A scrubber's squeegee sucks dirty water from between two rubber strips; this part is the channel that holds them apart. It fits up into a shell whose groove is 29 mm wide at floor level, closes in 2 degrees a side and ends 33 mm above the floor. In plan the groove follows an arc of radius 680 mm for 13.8 degrees to each side, then curls forward at radius 45 mm to 80 degrees. The strips are 2.8 mm thick, with heads 5 mm high that reach 2.5 mm inward at the top. In the middle the heads are cut away over a length of 33 mm, which leaves 21.6 mm clear between the strips. Screws of M3 come down through the shell 145 mm to either side, and a 22 mm suction bore opens in the middle. Staff must be able to drop it out by hand and rinse it. 3,000 a year, always wet.

The strips want replacing by hand, so they hang on this body by their heads and come out with it. I mould it in glass-filled nylon, which keeps the long curve stiff with walls of 2.5 mm.

Its sides follow the groove's 2 degrees and leave a 3 mm slot for each 2.8 mm strip. The strips stay loose, and the vacuum draws them against the channel. The roof is 28 mm up, which gives the heads their 5 mm. The lower edge stays 10 mm off the floor, and only the end walls reach down to 4 mm, to close the channel between the strips.

The channel is about 16 to 17 mm wide inside, too narrow for a round 22 mm port. I make the port 27 × 15.4 mm, with about the same area. Where it meets the round bore, though, the two overlap by only some 300 mm² of the bore's 380 mm², a fifth less. Its collar and two bosses rise to the shell's ceiling; the bosses take threaded inserts for the screws. The strips leave the collar only 21.6 mm, so it can't close round a 22 mm bore: it is 19.8 mm wide at its top, and a round bore reaches 1.1 mm past it at front and rear, and draws air from above the roof. I therefore ask the shell's designer for flats 15 mm apart at the bore's front and rear. The bore then opens wholly inside the port, which is 15.1 mm wide at its top, and the ceiling lies on the collar all round, over 2.4 mm at front and rear. The flats take only what the port doesn't meet anyway, so the 300 mm² remain.

The part in FreeCAD (millimetres):

```python
"""Squeegee body. The suction channel. Both strips hang on it by their heads; without its thumb screws it drops out of the raised shell, and slides out behind."""

import math
import FreeCAD as App
import Part
from FreeCAD import Vector

WALL = 3
DRAFT = 1
SMALL_COVE = 1.2
RIB_COVE = WALL / 4
SQUEEGEE_Y = 232
SQUEEGEE_R = 680
CHANNEL_Z = 10
SQUEEGEE_TOP = 36
WING_R, WING_ANGLES = 45, (13.8, 80)  # both ends curl forward round the wheels
CHANNEL_TOP = 28
SQUEEGEE_CENTRE = Vector(0, SQUEEGEE_Y - SQUEEGEE_R, 0)
SQUEEGEE_SCREWS = [(x, SQUEEGEE_CENTRE.y + math.sqrt(SQUEEGEE_R**2 - x**2)) for x in (145, -145)]
X, Y, Z = Vector(1, 0, 0), Vector(0, 1, 0), Vector(0, 0, 1)


def tan(angle):
    return math.tan(math.radians(angle))


def span(middle, size):
    return middle - size / 2, middle + size / 2


def outline(x, y, z, r=0):
    """A rectangle at a height, with rounded corners."""
    (x0, x1), (y0, y1) = x, y
    if not r:
        return Part.makePolygon([Vector(x0, y0, z), Vector(x1, y0, z), Vector(x1, y1, z), Vector(x0, y1, z), Vector(x0, y0, z)])
    k = r * (1 - math.sqrt(0.5))
    corners = [
        (Vector(x0, y0 + r, z), Vector(x0 + k, y0 + k, z), Vector(x0 + r, y0, z)),
        (Vector(x1 - r, y0, z), Vector(x1 - k, y0 + k, z), Vector(x1, y0 + r, z)),
        (Vector(x1, y1 - r, z), Vector(x1 - k, y1 - k, z), Vector(x1 - r, y1, z)),
        (Vector(x0 + r, y1, z), Vector(x0 + k, y1 - k, z), Vector(x0, y1 - r, z)),
    ]
    edges = []
    for corner, after in zip(corners, corners[1:] + corners[:1]):
        edges.append(Part.Arc(*corner).toShape())
        edges.append(Part.LineSegment(corner[2], after[0]).toShape())
    return Part.Wire(edges)


def block(x, y, z, r=0):
    """A block that narrows with the draft from its first height to its second."""
    start, end = z
    inset = abs(end - start) * tan(DRAFT)
    far = outline((x[0] + inset, x[1] - inset), (y[0] + inset, y[1] - inset), end, r - inset if r else 0)
    return Part.makeLoft([outline(x, y, start, r), far], True, True)


def flipped(shape):
    return shape.mirror(Vector(0, 0, 0), X)


def wing_centre():
    return SQUEEGEE_CENTRE + App.Rotation(Z, -WING_ANGLES[0]).multVec(Vector(0, SQUEEGEE_R - WING_R, 0))


def wing_end():
    """The wing's end: x runs on along the wing, y outward from its centre."""
    return App.Placement(wing_centre(), App.Rotation(Z, -WING_ANGLES[1]))


def past_wing(past=0):
    lean = App.Placement(Vector(past, 0, 0), App.Rotation(Y, -DRAFT))
    return Part.makeBox(60, 110, 140, Vector(0, 0, -50)).transformed((wing_end() * lean).toMatrix())


def swept(section, past=0, lofted=False):
    """A section along the squeegee's arc and wings; the ends lean in with the draft."""
    start, end = WING_ANGLES
    wire = section.rotated(SQUEEGEE_CENTRE, Z, -start)
    face = Part.Face(wire)
    wing = face.revolve(wing_centre(), Vector(0, 0, -1), end + 10 - start).cut(past_wing(past))
    if lofted:
        middle = Part.makeLoft([wire.rotated(SQUEEGEE_CENTRE, Z, k * start / 4) for k in range(9)], True, False, False, 8)
    else:
        middle = face.revolve(SQUEEGEE_CENTRE, Z, 2 * start)
    return middle.fuse([wing, flipped(wing)]).removeSplitter()


def channel(half, low, high, r=0):
    """A section that is half wide at the floor, and narrows upward by 2 degrees a side; r rounds its upper corners."""

    def at(u, z):
        return Vector(0, SQUEEGEE_Y + u, z)

    foot, top = half - low * tan(2), half - high * tan(2)
    if not r:
        return Part.makePolygon([at(foot, low), at(top, high), at(-top, high), at(-foot, low), at(foot, low)])
    leg = r * tan(44)
    side = (top + leg * math.sin(math.radians(2)), high - leg * math.cos(math.radians(2)))
    middle = (top - leg + r * math.cos(math.radians(46)), high - r + r * math.sin(math.radians(46)))
    flat = (top - leg, high)
    return Part.Wire([
        Part.LineSegment(at(foot, low), at(*side)).toShape(),
        Part.Arc(at(*side), at(*middle), at(*flat)).toShape(),
        Part.LineSegment(at(*flat), at(-flat[0], high)).toShape(),
        Part.Arc(at(-flat[0], high), at(-middle[0], middle[1]), at(-side[0], side[1])).toShape(),
        Part.LineSegment(at(-side[0], side[1]), at(-foot, low)).toShape(),
        Part.LineSegment(at(-foot, low), at(foot, low)).toShape(),
    ])


seat = SQUEEGEE_TOP - WALL
body = swept(channel(11.5, CHANNEL_Z, CHANNEL_TOP))

room = swept(channel(9, 4, 25.5, SMALL_COVE), -2.5, lofted=True)
ends = sorted(room.Faces, key=lambda f: f.CenterOfMass.y)[:2]
coves = [e for f in ends for e in sorted(f.Edges, key=lambda e: e.CenterOfMass.z)[1:]]
body = body.cut(room.makeFillet(RIB_COVE, coves))

# Cored screw bosses
height = seat - CHANNEL_TOP
posts = []
for x, y in SQUEEGEE_SCREWS:
    root = Vector(x, y, CHANNEL_TOP)
    post = Part.makeCone(4 + height * tan(0.6), 4, height, root)
    posts.append(post.cut(Part.makeCone(2 - height * tan(0.5), 2, height, root)))
body = body.fuse(posts)
roots = [
    e for e in body.Edges
    if isinstance(e.Curve, Part.Circle) and 3 < e.Curve.Radius < 5 and abs(e.CenterOfMass.z - CHANNEL_TOP) < 0.01
]
body = body.makeFillet(SMALL_COVE, roots)

end = block((-2.6, -0.3), span(WING_R, 21.6), (CHANNEL_Z, 4)).transformed(wing_end().toMatrix(), True)
body = body.fuse([end, flipped(end)])
body = body.fuse(block(span(0, 32), span(SQUEEGEE_Y, 20), (CHANNEL_TOP, seat), 8))
body = body.cut(block(span(0, 27), span(SQUEEGEE_Y, 15.4), (24, seat), 5.5))  # the shell's bore needs flats 15 apart, to open inside this port
body = body.cut([Part.makeCylinder(3.4 / 2, 1, Vector(x, y, CHANNEL_TOP - 1)) for x, y in SQUEEGEE_SCREWS])

result = body
Part.show(result)
```
